- Hollow motor shaft of a robot joint; it drives a strain wave gear at the front and carries a brake at the rear.
- Datum: rear face of the front bearing, z = 0, rear positive.
- Seal lip for a 25 mm shaft at z = -46.
- Wave generator: 28 mm bore with a flat 13.5 mm from the axis, z = -41 to -27; it must not creep forward, and must pull off.
- Ball bearings 30 x 42 x 7, ending at z = 0 and 47.5.
- Motor rotor: 33 mm bore, z = 7 to 33, bonded.
- Brake hub: 25 mm bore from z = 51.7, with a 3 mm radial drive pin and an M3 set screw, both at z = 56.5; the pin is 120° anticlockwise of the screw, seen from the rear.
- A 20 mm tube turns slowly inside, untouched.
- Ends between z = -49.2 and 58.7.
- 2.7 N m from the motor, 2.1 N m from the brake, 2,525 rpm.
- 900 a year.

Everything slides on from one end or the other, so diameters fall both ways from a 36 mm collar against which the rotor stops. The rotor's seat is 32.96 mm, which leaves a film for the bond.

The tube sets the bore: 21 mm gives it 0.5 mm all round. That leaves walls of 2 mm at the 25 mm ends, and 1.5 mm under the set screw. They are enough, since the drive pin presses on the rear wall with only 2.1 N m / 11.5 mm = 183 N.

C45 is turned, then ground where it matters: the bearing seats to 30.01 mm, the generator's seat to 28.01 and the seal's land to 24.96. The lip runs on the land at 3.3 m/s and needs at least 45 HRC, but plain C45 has only about 200 HB, so the lip would wear a groove and let the gear's grease into the bore. The land, z = -48.6 to -44.7, is therefore induction hardened to 50 to 55 HRC ahead of grinding. Its 2 mm wall may harden right through, which does no harm, since the motor's torque goes no further forward than the generator. A 0.5 mm flat drives the generator. A groove of 26.6 mm takes a circlip in front of it, so it comes off with a puller.

At the rear, a 3.04 mm slot open to the end lets the hub go on with its pin already fitted. A second flat takes the set screw. The shaft is 106.9 mm long and stops short of the parts at both ends.

CAD program (build123d, mm):

```python
"""Large rotor shaft. Here z = 0 is the axis of the joint's side port; the brief's datum, the rear face of the front bearing, lies at z = -19.5."""

import math
from dataclasses import dataclass
from functools import cache
from build123d import *

@dataclass(frozen=True)
class Joint:
    """A joint module. Its axis is z, with the output toward -z and the cap toward +z; the side port points along +x at z = 0."""

    name: str
    r: float  # housing and port
    out: float  # to the face that the output is bolted to
    port: float  # to the port's face
    top: float  # to the top of the cap
    rim_z: float  # slanted rim under the cap, on the axis
    rim_angle: float
    bead: float  # height of the cap's bead
    cap_edge: float
    screw: int  # thread, count and circle of the screw rings
    count: int
    port_circle: float
    pilot: float
    dowel: float
    ring_rim: float
    ring_t: float
    ledge: float  # heights over the port's face: of the hub's seat, and of the radial screws
    cone_z: float
    grip: float  # flange under the head of a port screw
    port_screw: int  # screw lengths
    gear_screw: int
    cone_screw: tuple  # thread and length of the coupling's radial screws
    hub_t: float
    hub_boss: float
    hub_dowel: tuple  # diameter, length, circle
    gear_d: float  # hat-type strain wave unit with crossed roller bearing
    gear_len: float
    race_len: float
    gear_circle: float
    spline_d: float
    out_circle: float
    out_count: int
    cam_d: float
    cam_len: float
    nose: float  # the shaft under the wave generator, and under the brake hub
    tail: float
    circlip: tuple  # DIN 471: groove, thickness, collar
    bearing: tuple  # bore, outside, width
    tube_bearing: tuple
    seal: tuple
    lip: float
    stator_d: float
    stator_len: float
    coil_head: float
    rotor_d: float
    slots: int
    poles: int
    rotor_bore: float
    tube: tuple  # outside, bore
    encoder_ring: tuple
    nonius: tuple  # pole pairs and pole width of the master track
    channel: float  # wire channel from the port to the boards
    plate_t: float
    plate_turn: float
    brake_hub: float
    slip_d: float  # outside of the slip spring and its preload ring
    star_d: float  # the star's ring, under its teeth
    solenoid_r: float
    teeth: int
    brake_angle: float
    encoder_angle: float
    posts: int
    post_r: float
    encoder_post_turn: float
    board_flat: float

    z_front = property(lambda j: -j.out + j.ring_t + JOINT_GAP)
    z_radial = property(lambda j: -j.out + j.cone_z)
    z_spline = property(lambda j: -j.out + j.hub_t)
    z_cam = property(lambda j: j.z_spline + 2)
    z_groove = property(lambda j: j.z_cam - j.circlip[1] - 0.1)
    z_collar = property(lambda j: j.z_groove - j.circlip[2])
    z_seal = property(lambda j: j.z_collar - 0.5 - j.seal[2])
    z_mouth = property(lambda j: -j.out + j.ledge - j.hub_boss)
    z_wall = property(lambda j: j.z_spline + j.gear_len)
    z_bearing = property(lambda j: j.z_wall + j.lip)
    z_floor = property(lambda j: j.z_bearing + j.bearing[2])
    z_stack = property(lambda j: j.z_floor + j.lip + j.coil_head)
    stack = property(lambda j: j.stator_len - 2 * j.coil_head)
    z_seat = property(lambda j: j.z_floor + j.lip + j.stator_len + 2)
    z_rear_bearing = property(lambda j: j.z_seat + 0.5)
    z_plate = property(lambda j: j.z_seat + j.plate_t)
    z_encoder = property(lambda j: j.z_plate + LONG_POST)
    z_drive = property(lambda j: j.z_plate + DRIVE_POST)
    top_post = property(lambda j: LONG_POST if j.posts == 4 else SHORT_POST)
    z_boss = property(lambda j: j.z_drive + BOARD_T + j.top_post)
    shaft_bore = property(lambda j: j.tube[0] + 1)
    room_r = property(lambda j: j.gear_d / 2)
    channel_x = property(lambda j: j.stator_d / 2 + 3.5)
    channel_z = property(lambda j: (-j.channel / 2 - 2, j.pilot / 2 - 3))
    slip_ring = property(lambda j: (j.slip_d, j.brake_hub - 4))
    pin_r = property(lambda j: j.solenoid_r - PIN_THROW)
    bus_x = property(lambda j: j.room_r - 7.5)
    rim = property(lambda j: Pos(0, 0, j.rim_z) * Rot(0, -j.rim_angle, 0))
    port_face = property(lambda j: Pos(j.port, 0, 0) * Rot(0, 90, 0))


LARGE = Joint("Large", r=59, out=74, port=66.5, top=82, rim_z=41.5, rim_angle=17, bead=6, cap_edge=6, screw=4, count=12, port_circle=104,
              pilot=94, dowel=3, ring_rim=2.4, ring_t=13.5, ledge=3, cone_z=7.5, grip=8.5, port_screw=16, gear_screw=30, cone_screw=(6, 12), hub_t=11.5, hub_boss=8.5, hub_dowel=(6, 10, 56),
              gear_d=110, gear_len=34, race_len=22, gear_circle=102, spline_d=85, out_circle=77, out_count=16, cam_d=61, cam_len=14, nose=28, tail=25, circlip=(26.6, 1.5, 2.1),
              bearing=(30, 42, 7), tube_bearing=(20, 27, 4), seal=(25, 32, 4), lip=2, stator_d=85, stator_len=36, coil_head=5, rotor_d=54, slots=18, poles=16, rotor_bore=33,
              tube=(20, 18), encoder_ring=(56, 40), nonius=(64, 1.28), channel=24, plate_t=6, plate_turn=25, brake_hub=50, slip_d=54, star_d=54, solenoid_r=36, teeth=8,
              brake_angle=90, encoder_angle=-90, posts=4, post_r=48, encoder_post_turn=12, board_flat=42)
FIT = 0.04
CLOSE_FIT = 0.02
PRESS = 0.01
JOINT_GAP = 0.5
SHAFT_FLAT = 0.5
DRIVE_PIN_ANGLE = 120
BOARD_T = 1.6
DRIVE_POST = 30
LONG_POST = 18
SHORT_POST = 10
SHAFT_END = 12.3
PRELOAD_Z = 5.7
SET_SCREW_Z = 10.5
PIN_THROW = 2
UP = (Align.CENTER, Align.CENTER, Align.MIN)
DOWN = (Align.CENTER, Align.CENTER, Align.MAX)


def corners(points):
    """An outline of (r, z) corners; a third number chamfers that corner."""
    out = []
    for before, point, after in zip([points[-1], *points], points, [*points[1:], points[0]]):
        if len(point) == 2:
            out.append(point)
            continue
        for other in (before, after):
            share = point[2] / math.dist(point[:2], other[:2])
            out.append((point[0] + (other[0] - point[0]) * share, point[1] + (other[1] - point[1]) * share))
    return out


def outline(points, plane=Plane.XZ):
    return Face(Wire.make_polygon([plane.from_local_coords(p) for p in corners(points)]))


def turned(points, mode=Mode.ADD):
    revolve(outline(points), Axis.Z, mode=mode)


def ring_profile(outside, bore, z, height):
    return [(bore / 2, z), (outside / 2, z), (outside / 2, z + height), (bore / 2, z + height)]


def shaft_seats(j):
    """Diameter, from and to of the ground faces: for the seal, the wave generator and the two bearings."""
    z_nose, seat = j.z_cam + j.cam_len, j.bearing[0] + PRESS
    return [(j.seal[0] - FIT, j.z_seal + 0.6, j.z_collar), (j.nose + PRESS, j.z_collar, z_nose), (seat, z_nose, j.z_floor), (seat, j.z_rear_bearing, j.z_plate + PRELOAD_Z)]


def shaft_profile(j, stock=0.0):
    """stock: left on the seats for grinding."""
    (land, z_tip, _), (nose, _, z_nose), _, (seat, _, z_hub) = [(d / 2 + stock, z0, z1) for d, z0, z1 in shaft_seats(j)]
    tail, rotor, bore, z_end = (j.tail - CLOSE_FIT) / 2, (j.rotor_bore - FIT) / 2, j.shaft_bore / 2, j.z_plate + SHAFT_END
    return [(bore, z_tip), (land, z_tip, 0.4 + stock), (land, j.z_collar), (nose, j.z_collar, 0.3), (nose, z_nose), (seat, z_nose, 0.2), (seat, j.z_floor), (rotor, j.z_floor),
            (rotor, j.z_floor + 2), (rotor + 1.5, j.z_floor + 2), (rotor + 1.5, j.z_stack), (rotor, j.z_stack), (rotor, j.z_rear_bearing, 0.3),
            (seat, j.z_rear_bearing), (seat, z_hub, 0.2), (tail, z_hub), (tail, z_end, 0.3), (bore, z_end)]


def shaft_flats(j):
    """Height, from and to of the flats for the wave generator and the brake hub's set screw."""
    return [(j.nose / 2 - SHAFT_FLAT, j.z_collar, j.z_cam + j.cam_len - 1), (j.tail / 2 - SHAFT_FLAT, j.z_plate + SET_SCREW_Z - 2, j.z_plate + SHAFT_END)]


def shaft_slot(j):
    """Width and depth of the slot for the brake hub's drive pin."""
    return j.dowel + FIT, SHAFT_END - SET_SCREW_Z + j.dowel / 2 + 0.3


@cache
def make_rotor_shaft(j):
    """Hollow motor shaft of C45. The seal's land is induction hardened to 50 to 55 HRC before it is ground"""
    with BuildPart() as part:
        turned(shaft_profile(j))
        turned(ring_profile(j.nose + 1, j.circlip[0], j.z_groove, j.z_cam - j.z_groove), Mode.SUBTRACT)
        for x, z0, z1 in shaft_flats(j):
            with Locations((x + 1, 0, z0)):
                Box(2, j.nose, z1 - z0, align=UP, mode=Mode.SUBTRACT)
        with Locations(Rot(0, 0, DRIVE_PIN_ANGLE) * Pos(j.tail / 2, 0, j.z_plate + SHAFT_END)):
            Box(6, *shaft_slot(j), align=DOWN, mode=Mode.SUBTRACT)
    return part.part


result = make_rotor_shaft(LARGE)
```
